- Job: the sprung keel of a prosthetic foot. It carries the wearer from the ankle bracket to the toes.
- Datum: sole z = 0, shank axis y = 0, toes toward −y.
- Bracket: flat upright face at y = 30, bearing from z = 94 to 139. Three M8 screws at (x, z) = (0, 112) and (±8.5, 130.5).
- Heel plate: shaped to follow the underside. It is held by two M6 bolts 31 mm apart at y = −107, where the spring's upper face is at z = 18 and slopes 14°. It lies against the spring from 12 mm ahead of the bolts to 50 mm behind.
- An air housing hangs above: underside z = 53, from y = −44 to 9.
- A rubber bumper is bonded on top, 85 mm up the slope from the bolts.
- Load: 1,250 N upward at y = −161, at times all on one side, x = 15.5. Millions of steps on uneven ground.
- Room: toe no farther than y = −200; width 75 mm.
- 3,000 a year. The maker cannot laminate fibre.

The load bends the spring most where it leaves the bracket: 1,250 N × 195 mm. A section 40 × 8 mm keeps that to about 570 MPa. Aluminium would take a set, so I use spring steel at 50 HRC, laser-cut, bent to a J, milled to its taper and tempered.

- The J has a 54 mm radius, which passes under the air housing and meets the 14° slope.
- Thickness falls from 8 mm to 2.4 mm at the toe, as the moment falls. Width grows from 36 to about 63 mm, for a steady tread.
- A 2.5 mm split lets each toe follow the ground. It ends about 70 mm behind the bolts, where the leaf is nearly 8 mm thick again, in an 8 × 16 mm eye that eases the notch.
- With one toe loaded, 1,250 N × 54 mm acts on about 23 × 5.4 mm beside the bolt hole: 600 MPa, and more at the hole's edge. Behind the bolts the same half leaf bends harder: 54 mm up the slope, 1,250 N × 107 mm acts on about 28.5 × 6.2 mm, which makes 730 MPa. Beside the eye, 1,250 N × 122 mm acts on about 24.4 × 7.75 mm: 625 MPa, and more at the eye's edge. All three spots need a fatigue test.

The model, in FreeCAD:

```python
"""Main spring."""

import math
import FreeCAD as App
import Part
from FreeCAD import Vector

BRACKET_TOP = 139
BRACKET_BACK = 30
SPRING_BOLTS = [(0, 112), (-8.5, 130.5), (8.5, 130.5)]
SPRING_HOLE = 8.5
SHANK_R, TOE_R, SLOPE = 54, 64, 14
MAIN_TAPER = (8, 8, 7.2, 8, 6.2, 5.2, 2.4, 2.4, 2.4)  # thickness at the top, both ends of the J, the split's end, both ends of the heel plate's lap, and the toe
MAIN_T = MAIN_TAPER[0]
TOE_Y = -181
TOE_ROUND = 28
BOLT_Y = -107
BOLT_Z = 18
BOLT_GAP = 31
BOLT_HOLE = 6.6
SPLIT, SPLIT_END, SPLIT_EYE = 2.5, 72, (4, 8)  # the split ends so far up the slope from the bolts, where the leaf is thickest, in a long eye that eases the notch
MAIN_WIDTHS = [(0, 36), (0.15, 40), (0.28, 44), (0.42, 52), (0.6, 61), (0.8, 63), (1, 61)]  # share of the length, width
HEEL_NOSE = 12
HEEL_LAP = 62
LAP_L = HEEL_LAP + 4  # the flat under the main spring that the heel plate lies on
SHANK_Y = BRACKET_BACK - SHANK_R  # centre of the J
SHANK_Z = BOLT_Z + (SHANK_Y - BOLT_Y) * math.tan(math.radians(SLOPE)) + SHANK_R / math.cos(math.radians(SLOPE))
INSTEP = App.Placement(Vector(0, BOLT_Y, BOLT_Z), App.Rotation(Vector(1, 0, 0), SLOPE))  # top face of the main spring, between the bolts


def sin(angle):
    return math.sin(math.radians(angle))


def cos(angle):
    return math.cos(math.radians(angle))


def flowing(rows):
    """Curves that pass through the rows and never overshoot them: the row at any run along them, and the whole run."""
    steps = [math.hypot(b[0] - a[0], max(abs(v - u) for u, v in zip(a[1:], b[1:]))) for a, b in zip(rows, rows[1:])]
    rates = [[(v - u) / h for u, v in zip(a, b)] for a, b, h in zip(rows, rows[1:], steps)]
    slopes = [rates[0], *([2 * p * q / (p + q) if p * q > 0 else 0 for p, q in zip(a, b)] for a, b in zip(rates, rates[1:])), rates[-1]]

    def row(s):
        k = 0
        while k < len(steps) - 1 and s > steps[k]:
            s, k = s - steps[k], k + 1
        t, h = s / steps[k], steps[k]
        return [(1 + 2 * t) * (1 - t) ** 2 * a + t * (1 - t) ** 2 * h * p + t * t * (3 - 2 * t) * b + t * t * (t - 1) * h * q
                for a, b, p, q in zip(rows[k], rows[k + 1], slopes[k], slopes[k + 1])]
    return row, sum(steps)


def even(rows, count):
    """Rows at even steps."""
    row, run = flowing(rows)
    return [row(k * run / (count - 1)) for k in range(count)]


def main_legs():
    """Upper face of the main spring from its top: start (y, z), heading, and legs (straight, turn, radius)."""
    slope = (SHANK_Z - SHANK_R * cos(SLOPE) - TOE_R * (1 - cos(SLOPE)) - MAIN_TAPER[-1]) / sin(SLOPE)
    bolts = (SHANK_Z - SHANK_R * cos(SLOPE) - BOLT_Z) / sin(SLOPE)
    toe = SHANK_Y + (SHANK_R - TOE_R) * sin(SLOPE) - slope * cos(SLOPE) - TOE_Y
    return (BRACKET_BACK, BRACKET_TOP), -90, [(BRACKET_TOP - SHANK_Z, SLOPE - 90, SHANK_R), (bolts - SPLIT_END, 0, 0), (SPLIT_END + HEEL_NOSE - LAP_L, 0, 0),
                                              (LAP_L, 0, 0), (slope - bolts - HEEL_NOSE, -SLOPE, TOE_R), (toe, 0, 0)]


def ahead(heading):
    """Unit vector along a heading on the YZ plane."""
    return Vector(0, cos(heading), sin(heading))


def leaf_edges(start, heading, legs):
    """The straights and arcs of a leaf's upper face on the YZ plane."""
    at, edges = Vector(0, *start), []
    for straight, turn, radius in legs:
        end = at + ahead(heading) * straight
        edges.append(Part.LineSegment(at, end).toShape())
        at = end
        if turn:
            side = math.copysign(90, turn)
            centre = at + ahead(heading + side) * radius
            middle = centre - ahead(heading + turn / 2 + side) * radius
            end = centre - ahead(heading + turn + side) * radius
            edges.append(Part.Arc(at, middle, end).toShape())
            at, heading = end, heading + turn
    return edges


def leaf_underside(upper, taper):
    """The underside, which lies so far to the left of the upper face at each end of a straight or arc."""
    edges = []
    for edge, t0, t1 in zip(upper, taper, taper[1:]):
        points = []
        for share in (0, 0.5, 1):
            p = edge.FirstParameter + share * (edge.LastParameter - edge.FirstParameter)
            points.append(edge.valueAt(p) + Vector(1, 0, 0).cross(edge.tangentAt(p)) * (t0 + share * (t1 - t0)))
        a, b, c = points
        edges.append(Part.Arc(a, b, c).toShape() if isinstance(edge.Curve, Part.Circle) else Part.LineSegment(a, c).toShape())
    return edges


def along(edges, run):
    """Point and direction at a run along the edges, which go on straight beyond both ends."""
    k = 0
    while k < len(edges) - 1 and run > edges[k].Length:
        run, k = run - edges[k].Length, k + 1
    edge = edges[k]
    inside = min(max(run, 0), edge.Length)
    p = edge.FirstParameter + inside / edge.Length * (edge.LastParameter - edge.FirstParameter)
    way = edge.tangentAt(p)
    return edge.valueAt(p) + way * (run - inside), way


def leaf(path, taper, widths, tip_y, tip_round):
    upper = leaf_edges(*path)
    under = leaf_underside(upper, taper)
    length = sum(edge.Length for edge in upper)
    across = []
    for run, wide in even([(share * (length + 2) - 1, wide) for share, wide in widths], 24):
        at, way = along(upper, run)
        x, y = Vector(wide / 2, 0, 0), way.cross(Vector(1, 0, 0)) * (1.5 * MAIN_T)
        across.append(Part.makePolygon([at - x - y, at + x - y, at + x + y, at - x + y, at - x - y]))

    top = Part.LineSegment(under[0].valueAt(under[0].FirstParameter), upper[0].valueAt(upper[0].FirstParameter)).toShape()
    tip = Part.LineSegment(upper[-1].valueAt(upper[-1].LastParameter), under[-1].valueAt(under[-1].LastParameter)).toShape()
    side = Part.Face(Part.Wire([*upper, tip, *reversed(under), top]))
    side.translate(Vector(-40, 0, 0))
    spring = side.extrude(Vector(80, 0, 0)).common(Part.makeLoft(across, True, False, False, 8))

    low, height = -2 * MAIN_T, 4 * MAIN_T
    oval = Part.Ellipse(Vector(0, tip_y + 1.01 * tip_round, low), widths[-1][1] / 2 + 0.6, tip_round)
    rounding = Part.makeBox(80, 2 * tip_round, height, Vector(-40, tip_y - tip_round, low))
    rounding = rounding.cut(Part.Face(Part.Wire([oval.toShape()])).extrude(Vector(0, 0, height)))
    return spring.cut(rounding).removeSplitter()


spring = leaf(main_legs(), MAIN_TAPER, MAIN_WIDTHS, TOE_Y, TOE_ROUND)

low, height = -2 * MAIN_T, 4 * MAIN_T
openings = [Part.makeCylinder(BOLT_HOLE / 2, height, Vector(x, 0, low)) for x in (-BOLT_GAP / 2, BOLT_GAP / 2)]
# the split runs out through the toe
split = Part.makeBox(SPLIT, 4 * SPLIT_END, height, Vector(-SPLIT / 2, -3 * SPLIT_END, low))
eye_at = Vector(0, SPLIT_END - SPLIT, low)
eye = Part.Ellipse(eye_at + Vector(0, SPLIT_EYE[1], 0), eye_at + Vector(-SPLIT_EYE[0], 0, 0), eye_at)
eye = Part.Face(Part.Wire([eye.toShape()])).extrude(Vector(0, 0, height))
openings += [split, eye]
for opening in openings:
    spring = spring.cut(opening.transformed(INSTEP.toMatrix()))

for x, z in SPRING_BOLTS:
    spring = spring.cut(Part.makeCylinder(SPRING_HOLE / 2, 2 * MAIN_T, Vector(x, BRACKET_BACK - MAIN_T / 2, z), Vector(0, 1, 0)))

result = spring.removeSplitter()
Part.show(result)
```
